A soft 12/16 mm aquarium hose is stretched over a plain 13 mm tube at one end and a barbed stem at the other, and needs something at each end to keep it from creeping off: 400,000 pieces a year. From the hose's cut end, the tube reaches in 20 mm and swells the hose to 16.8 mm outside; the stem reaches in 9 mm, with a barb 4 mm in that swells it to 17.2 mm. The free hose is 16 mm outside. The piece has to be fitted by hand without tools, and live in fresh or salt water.

A wire clip would rust and scratch, and a screw clamp costs more than the joint deserves. A plain polypropylene ring does the job by its size alone.

Its bore is 16.4 mm, which slides on the 16 mm hose with 0.2 mm a side. Pushed over the stretched end, it squeezes the soft wall by 0.10 to 0.18 mm a side on the tube, and by about 0.33 mm over the barb. The length of 9 mm covers the whole stem.

The front is flared to 17.4 mm inside, wider than the hose even over the barb, so it leads itself on. The outside steps up there to a 19 mm lip, which keeps the wall at about 0.8 mm or more and gives the fingers an edge to push on.

The bore widens steadily toward the lip, so a single core draws out and a simple two-plate mould is enough.

CAD program (CadQuery, mm):

```python
"""Hose sleeve. Pushed lip first over the stretched end of the hose. The lip is flared inside.

X runs from the plain end to the lip, whose face ends up level with the hose's cut end: the barb, 4 mm in, is at X = 5.
"""

from math import radians, tan
import cadquery as cq

LONG_DRAFT = 0.6
LONG_TAPER = tan(radians(LONG_DRAFT))
LEAD_IN = 0.5
SLEEVE_D, SLEEVE_L, SLEEVE_LIP_D, SLEEVE_LIP_L = 18, 9, 19, 1.5
SLEEVE_BORE = 16.4


def revolved(*corners):
    """The outline through corners (x, y), closed to the X axis and revolved about it."""
    points = [(corners[0][0], 0), *corners, (corners[-1][0], 0)]
    return cq.Workplane("XY").polyline(points).close().revolve(360, (0, 0, 0), (1, 0, 0))


r, lip, bore = SLEEVE_D / 2, SLEEVE_LIP_D / 2, SLEEVE_BORE / 2
neck = SLEEVE_L - SLEEVE_LIP_L

sleeve = (
    revolved((0, r), (neck, r + neck * LONG_TAPER), (neck, lip), (SLEEVE_L, lip))
    .edges("<X")
    .fillet(0.3)
    # back edge of the lip
    .edges("%CIRCLE")
    .edges(cq.selectors.RadiusNthSelector(-1))
    .edges("<X")
    .fillet(0.3)
)

# the bore, rounded where the flare begins
hollow = (
    revolved((0, bore), (neck, bore + neck * LONG_TAPER), (SLEEVE_L, bore + LEAD_IN))
    .edges("%CIRCLE")
    .edges("<<X[1]")
    .fillet(2)
)

result = sleeve.cut(hollow)
```
